A laser head's height slide is closed by a flat cover with a window, through which the moving carriage reaches. A plate on the carriage hides the window, but metal dust would still creep through the gap between plate and cover. The gap needs a seal.

Measured from the window's centre:

- Window 40 × 134 mm, in a cover 60 mm wide.
- Gap between cover and plate: 1 mm, dry.
- The plate slides ±20 mm lengthwise at up to 200 mm/s, all day. At one end of its stroke its edge comes to 72 mm from the centre.
- Sunk screw heads, 6.7 mm across, at ±25.5 mm sideways and 82 and -86 mm lengthwise.
- Drag must be small, as the slide follows the sheet by a sensor.
- 300 a year; cheap to replace.

A rubber lip would drag and would be cut by metal dust. Wool felt rubs lightly, needs no oil and holds the dust in its fibres, so the seal is a flat felt frame.

It is 1.5 mm thick in a 1 mm gap. Squeezed by a third, it keeps touching as it wears, without loading the slide much.

The inside follows the window, 40 × 134 mm. The strip is 5 mm wide, which makes the frame 50 × 144. That width comes from the stroke: the frame's end lies 72 mm from the centre, just where the plate's edge stops. A wider strip would be bared there and catch spatter. At the sides 5 mm of cover stays free, and the frame's ends stop short of the screw heads.

The frame is laser cut in one piece, so there are no joints for dust to pass. Its back is flat for gluing, and a worn one is peeled off.

The part in FreeCAD (millimetres):

```python
"""Felt wiper."""

import FreeCAD as App
import Part
from FreeCAD import Vector

STROKE = 40
CENTRE = (0, 0)

CARRIAGE = (38, 90)
SLIDE_WINDOW = (CARRIAGE[0] + 2, CARRIAGE[1] + STROKE + 4)
WIPER = (5, 1.5)


def prism(wide, high, thick, radius, about=CENTRE):
    """A plate with round corners and its underside on z = 0."""
    box = Part.makeBox(wide, high, thick, Vector(about[0] - wide / 2, about[1] - high / 2, 0))
    corners = [e for e in box.Edges if e.BoundBox.ZLength > thick / 2]
    return box.makeFillet(radius, corners)


outer = prism(*[side + 2 * WIPER[0] for side in SLIDE_WINDOW], WIPER[1], 4)
window = prism(*SLIDE_WINDOW, WIPER[1], 2)
wiper = outer.cut(window)

result = wiper
Part.show(result)
```
